One sheet, 10.4 million a year, makes up the rotor core of a ten-pole servo motor. Everything is measured from the axis.

The core is two packs of 52 sheets, each 26 mm long, pressed on a 16.04 mm knurled shaft with a keyway 3 mm wide, whose floor lies at radius 7.1 mm. Each pack carries ten flat-backed magnets, 6.8 mm wide and 2.9 mm thick in the middle, glued on and wrapped with 0.15 mm tape. They must land in place without a fixture. The stator has twelve teeth and a 30 mm bore; keep at least 0.4 mm of running gap.

To calm the cogging, the two packs' magnets must be staggered, but we want only one die. Peak torque is 3.82 N m, speed 5000 r/min. The packs must hold together before pressing.

The magnets set the outline: ten flats, 23 mm across. 11.5 + 2.9 + 0.15 = 14.55 mm leaves a gap of 0.45 mm to the stator. Ribs 0.5 mm high between the flats place each magnet with 0.08 mm a side.

Twelve teeth and ten poles cog every 6°, so a stagger of 3° cancels the main part. One die gives it: the outline is turned 1.5° from the tab in the bore. With one pack turned over, its magnets lie 1.5° to the other side.

The tab is 2.96 mm wide and reaches in to radius 7.3 mm, 0.2 mm off the keyway's floor. If the tabs alone took the peak torque, they would share 3.82 / 0.0076 = 500 N, or 5 N a sheet, about 17 MPa on their flanks.

The sheet is M400-50A, 0.5 mm thick, stamped from strip. Five 1 mm dimples at radius 10 mm lock the pack.

CAD program (build123d, mm):

```python
"""Rotor lamination. Ten flats, with ribs between them that place the magnets. The key lies half the stagger off a pole, and the front pack is turned over."""

from math import cos, radians, sin
from build123d import *

SHEET_T = 0.5
DIMPLE_D = 1
DIMPLE_H = 0.25
CORE_SEAT_D = 16
CORE_KEY_W = 3
CORE_KEY_H = 0.7
CORE_KEY_PLAY = 0.04
CORE_DIMPLE_R = 10
POLES = 10
STAGGER = 3
CORE_FLATS = 23
MAGNET_W = 6.8
MAGNET_GAP = 0.08
RIB_H = 0.5


def polar(r, angle):
    return r * cos(radians(angle)), r * sin(radians(angle))


def turn(point, angle):
    c, s = polar(1, angle)
    return point[0] * c - point[1] * s, point[0] * s + point[1] * c


CORE_DIMPLES = [polar(CORE_DIMPLE_R, STAGGER / 2 + 720 / POLES * (k + 0.5)) for k in range(POLES // 2)]


def outline(corners, plane=Plane.XY):
    """A closed outline through (x, y) or (x, y, radius)."""
    with BuildSketch(plane) as sketch:
        Polygon(*[c[:2] for c in corners], align=None)
        for radius in {c[2] for c in corners if len(c) > 2}:
            round_ones = [Vector(*c[:2]) for c in corners if c[2:] == (radius,)]
            fillet([v for v in sketch.vertices() if any((Vector(v) - p).length < 1e-4 for p in round_ones)], radius)
    return sketch.sketch


def half_shear(places, d, height, thickness, way=1):
    """Pushes pegs out of a sheet that stands on z = 0, upward or (-1) downward; each leaves a pit behind it."""
    for level, mode in ((way, Mode.ADD), (-way, Mode.SUBTRACT)):
        with Locations(*[(x, y, (1 + level) * thickness / 2 + way * height / 2) for x, y in places]):
            Cylinder(d / 2, height, mode=mode)


def around(half, count):
    """Corners all round, from those on one side of the X axis."""
    one = [(c[0], -c[1], *c[2:]) for c in half[::-1] if c[1]] + half
    return [(*turn(c, 360 / count * k), *c[2:]) for k in range(count) for c in one]


def core_corners():
    flat, seat = CORE_FLATS / 2, MAGNET_W / 2 + MAGNET_GAP
    return [turn(corner, STAGGER / 2) for corner in around([(flat, seat), (flat + RIB_H, seat)], POLES)]


def core_key():
    """The corners of the tab in the core's bore."""
    tip, half = CORE_SEAT_D / 2 - CORE_KEY_H, (CORE_KEY_W - CORE_KEY_PLAY) / 2
    return [(tip, -half), (CORE_DIMPLE_R, -half), (CORE_DIMPLE_R, half), (tip, half)]


with BuildPart() as sheet:
    extrude(outline(core_corners()), amount=SHEET_T, dir=(0, 0, 1))
    Hole(CORE_SEAT_D / 2)
    extrude(outline(core_key()), amount=SHEET_T, dir=(0, 0, 1))
    half_shear(CORE_DIMPLES, DIMPLE_D, DIMPLE_H, SHEET_T)

result = sheet.part
```
